Each motor of a quadcopter is bolted to a small removable plate at the arm's tip. The datum is the motor's axis, with u pointing outward along the arm.

- Motor: 28 mm round foot, M3 screws on 16 and 19 mm circles along the two diagonals, and a shaft end projecting underneath.
- Below: four M2.5 spacers at u = −16.5 and +14.5, 8 mm either side of the arm's centreline. Their button heads are 4.7 mm across.
- The motor goes on first. The plate is then screwed to the spacers from above, past the motor.
- Thrust: 10 N upward along the axis.
- Every gram here lowers the arm's natural frequency.
- The motor's wires pass close by, so the surface should insulate.

Four are used per craft, 4,000 a year.

Treated as a beam between the two pairs of spacers, the plate carries 10 × 16.5 × 14.5 / 31 = 77 N·mm at the motor's axis. At 22.4 mm wide, less a 7 mm hole for the shaft end, 1.5 mm of sheet gives 77 / 5.8 mm³ = 13 MPa. The motor's foot stiffens it further. Phenolic laminate carries that, insulates and is light. It is routed.

Four slots 3.2 mm wide lie on the diagonals and take M3 screws on either circle, so one plate suits both patterns.

The nearest screw heads are 16.6 mm from the axis. Less half a head, that leaves a clear circle of 28.4 mm: the foot sits flat, and a key reaches the screws past the motor. The outline keeps 3.2 mm from hole centres to edge, for a length of 37.4 mm. A 2 mm hole lies on the inboard side.

CAD program (build123d, mm):

```python
"""Motor plate. The buyer bolts the motor to the loose plate, and the plate to its standoffs from above."""

from build123d import *

SHEET = 1.5
M3_CLEAR = 3.2
M25_CLEAR = 2.7
BOX_INNER, BOX_HALF, BOX_RIM = -16.5, 8, 3.2
BOX_OUTER = 14.5
BOX_SCREWS = [(u, v) for u in (BOX_INNER, BOX_OUTER) for v in (-BOX_HALF, BOX_HALF)]
BOX_DIP, BOX_DIP_HALF = 3.5, 6
MOTOR_BORE, MOTOR_SLOT = 7, (6.6, 9.5)  # 2212 motor face: M3 at 16 and 19 mm
MOTOR_MARK, MOTOR_MARK_D = -10, 2


def rounded(corners):
    """A polygon through (x, y, radius) corners."""
    with BuildSketch(mode=Mode.PRIVATE) as shape:
        Polygon(*[c[:2] for c in corners], align=None)
        for x, y, r in corners:
            if r:
                fillet(shape.vertices().sort_by_distance((x, y, 0))[0], r)
    face = shape.sketch.face()
    return face if face.normal_at().Z > 0 else -face


def motor_box_blank():
    inner, outer, half = BOX_INNER - BOX_RIM, BOX_OUTER + BOX_RIM, BOX_HALF + BOX_RIM
    side = [(inner, half, BOX_RIM), (outer, half, BOX_RIM), (outer, BOX_DIP_HALF, BOX_RIM)]
    outline = rounded(side + [(outer - BOX_DIP, 0, BOX_RIM)] + [(u, -v, r) for u, v, r in reversed(side)])
    with BuildSketch(mode=Mode.PRIVATE) as blank:
        add(outline)
        with Locations(*BOX_SCREWS):
            Circle(M25_CLEAR / 2, mode=Mode.SUBTRACT)
    return blank.sketch


blank = motor_box_blank()
with BuildPart() as plate:
    with BuildSketch():
        add(blank)
        Circle(MOTOR_BORE / 2, mode=Mode.SUBTRACT)
        with PolarLocations(sum(MOTOR_SLOT) / 2, 4, 45):
            SlotCenterToCenter(MOTOR_SLOT[1] - MOTOR_SLOT[0], M3_CLEAR, mode=Mode.SUBTRACT)
        with Locations((MOTOR_MARK, 0)):
            Circle(MOTOR_MARK_D / 2, mode=Mode.SUBTRACT)
    extrude(amount=SHEET)

result = plate.part
```
